Two optical barrels sit side by side in a small module, their flanges against a wall. Each time a cord is plugged in, it pushes them backward with about 5 N each, and they must not move. Design what holds them. Sizes in mm, from the optical axes and the flanges' rear faces:

- barrels 6.25 apart; flanges 4.3 in diameter; behind them a 3.2 neck, 1.9 long, then a 5.8 socket
- three fixed zinc posts, faces 0.45 behind the flanges at the tray floor and, with their draft, 0.51 at the tops: one 1.7 wide in the middle, and one at each side from 5.35 outward; they reach 3.35 above the axes
- tray floor 3.15 below the axes, tray 11.6 wide, cover 4.19 above, with a 0.5 wide lip hanging from its middle to 3.65 above
- fitted from above, after the barrels, without tools or curing
- 0 to 70 °C for the module's life; the zinc may creep slightly
- 500,000 a year

With only 0.45 mm between flanges and posts, a flat spring is the piece that fits: 301 spring strip, 0.2 thick, stamped in a progressive die.

It is a fork. Two slots 3.4 wide, open at the bottom, pass over the 3.2 necks as it is pushed down. A crease runs across at the height of the axes and bears on both flanges there, so the force doesn't tip the barrels. From the crease the strip leans back both ways, and bears on the posts at their feet and at their tops. In place the bow is 0.25 at the bottom.

The strip is formed about 6.5 degrees further than it sits, and that gives the preload. I estimate 18 N, and 15 N after the middle post has crept, against 10 N from both plugs. This is to be tested.

The fork is 11.4 wide and 7.3 high, which fills the tray but stays clear of the cover. A notch in the middle of its top edge, 1.6 wide and 0.8 deep, clears the cover's lip. Corners are rounded 0.3.

The model, in FreeCAD:

```python
"""Optic retainer. The origin is midway between the optical axes, at the flanges' rear faces; x runs across the tray, y up, z backward."""

import math

import FreeCAD as App
import Part
from FreeCAD import Vector

HEIGHT = 8.6
ROOF = 2.0
BELLY = ROOF + HEIGHT
SHELL_T = 0.2
PORT_PITCH = 6.25
AXIS_Z = BELLY - 4.45
PORT_Y = (-PORT_PITCH / 2, PORT_PITCH / 2)  # transmit, receive
FIT = 0.06
BODY_HIGH = BELLY - SHELL_T - FIT
FLOOR = ROOF + 1
NECK_D = 3.2
FORK_T, FORK_Y, FORK_SLOT, FORK_NOTCH, FORK_R = 0.2, 5.7, NECK_D + 0.2, 0.8, 0.3
FORK_BOW = 0.25
FORK_LOW = FLOOR - AXIS_Z
FORK_HIGH = BODY_HIGH - 0.05 - AXIS_Z
FORK_LINE = [
    Vector(-FORK_Y, FORK_LOW, FORK_T / 2 + FORK_BOW),
    Vector(-FORK_Y, 0, FORK_T / 2),
    Vector(-FORK_Y, FORK_HIGH, FORK_T / 2 + 1.5 * FORK_BOW),
]


def beside(point, angle, distance):
    """The point at a distance to the left of a line that runs at the angle."""
    return point + Vector(0, -distance * math.sin(angle), distance * math.cos(angle))


def strip(points, thickness, radius):
    """The section of a strip bent once, upwards, from its middle line and the inside radius of the bend."""
    start, bend, end = points
    a0 = math.atan2(bend.z - start.z, bend.y - start.y)
    a1 = math.atan2(end.z - bend.z, end.y - bend.y)
    mid = (a0 + a1) / 2
    centre = beside(bend, mid, (radius + thickness / 2) / math.cos((a1 - a0) / 2))
    outside = radius + thickness
    inner = [beside(centre, a, -radius) for a in (a0, mid, a1)]
    outer = [beside(centre, a, -outside) for a in (a1, mid, a0)]
    start_in, start_out = beside(start, a0, thickness / 2), beside(start, a0, -thickness / 2)
    end_in, end_out = beside(end, a1, thickness / 2), beside(end, a1, -thickness / 2)
    edges = [
        Part.LineSegment(start_in, inner[0]),
        Part.Arc(*inner),
        Part.LineSegment(inner[2], end_in),
        Part.LineSegment(end_in, end_out),
        Part.LineSegment(end_out, outer[0]),
        Part.Arc(*outer),
        Part.LineSegment(outer[2], start_out),
        Part.LineSegment(start_out, start_in),
    ]
    return Part.Face(Part.Wire([e.toShape() for e in edges]))


def slot(x):
    """The cutter of a slot that is open at the bottom and ends round an optical axis."""
    r = FORK_SLOT / 2
    arc = Part.Arc(Vector(x + r, 0, 0), Vector(x, r, 0), Vector(x - r, 0, 0)).toShape()
    sides = Part.makePolygon([
        Vector(x - r, 0, 0),
        Vector(x - r, 2 * FORK_LOW, 0),
        Vector(x + r, 2 * FORK_LOW, 0),
        Vector(x + r, 0, 0),
    ])
    return Part.Face(Part.Wire([arc] + sides.Edges)).extrude(Vector(0, 0, 1))


flat = Part.makeBox(2 * FORK_Y, FORK_HIGH - FORK_LOW, 1, Vector(-FORK_Y, FORK_LOW, 0))
flat = flat.cut(Part.makeBox(2 * FORK_NOTCH, 2 * FORK_NOTCH, 1, Vector(-FORK_NOTCH, FORK_HIGH - FORK_NOTCH, 0)))
for y in PORT_Y:
    flat = flat.cut(slot(y))
corners = [e for e in flat.Edges if e.BoundBox.ZLength > 0.5 and abs(e.CenterOfMass.y) > 2]
flat = flat.Solids[0].makeFillet(FORK_R, corners)

fork = strip(FORK_LINE, FORK_T, 4 * FORK_T).extrude(Vector(2 * FORK_Y, 0, 0)).common(flat)

result = fork
Part.show(result)
```
